The rod reports whether a guard door is shut: a wheel in the switch's head pushes it down to force the door contacts open, even if they have welded. 30,000 a year, 500,000 strokes of 3 mm; coolant reaches the upper end.

Heights are from the contact carrier that the rod stands on, key out:
- The wheel's track, 3.5 mm wide, bears on the rod's tip at 117.3 mm. It pushes at up to 27° from the axis, against a spring of about 10 N. The head with its wheel can be refitted in four positions, 90° apart.
- The rod slides in the hollow lock bolt, 3.2 mm bore, from 77.8 to 115.8 mm. A greased 3 x 1 mm O-ring sits in the bolt's lowest 1.4 mm, in a 4.7 mm bore.
- Below, it passes a tube of 3.3 mm bore and a 4 mm hole.

It is dropped in from above, through the O-ring.

Forcing welded contacts apart needs a stiff link, not a spring. A solid 3 mm rod, 117.3 mm long, buckles only at about π² x 200,000 x 3.98 / 117.3² = 570 N with hinged ends, far above the 10 N of the spring. It has 0.2 mm of play in the bolt, and squeezes its O-ring by 15%.

The upper end is a ball of 1.5 mm radius. It slides on the track's ramp without an edge to dig in, and being round it suits all four positions of the head. The ramp's side push is about 10 x tan 27° = 5 N, which the bolt's bore takes close to the tip.

The foot tapers from 3 to 2 mm over 1.5 mm, so that it opens the O-ring without cutting it when the rod is dropped in.

The rod is turned from 420 stainless, hardened against wear on the track, then ground straight and smooth for the seal.

CAD program (CadQuery, mm):

```python
"""Door rod."""

import cadquery as cq

STROKE = 3
LENGTH = 165
AXLE_H = 15
ROD_REST = 9
AXLE_Z = LENGTH + AXLE_H
ROD_D = 3
BLOCK_Z = 57.7
SET_PITCH = 24
CARRIER_H = 19
DOOR_Z = BLOCK_Z - SET_PITCH / 2 - STROKE / 2  # the carrier with the key out
ROD_Z = DOOR_Z + CARRIER_H / 2
ROD_L = AXLE_Z - ROD_REST - ROD_Z

rod = (
    cq.Workplane("XZ")
    .lineTo(ROD_D / 2 - 0.5, 0)
    .lineTo(ROD_D / 2, 1.5)
    .lineTo(ROD_D / 2, ROD_L - ROD_D / 2)
    .tangentArcPoint((0, ROD_L), relative=False)
    .close()
    .revolve(360, (0, 0, 0), (0, 1, 0))
)

result = rod
```
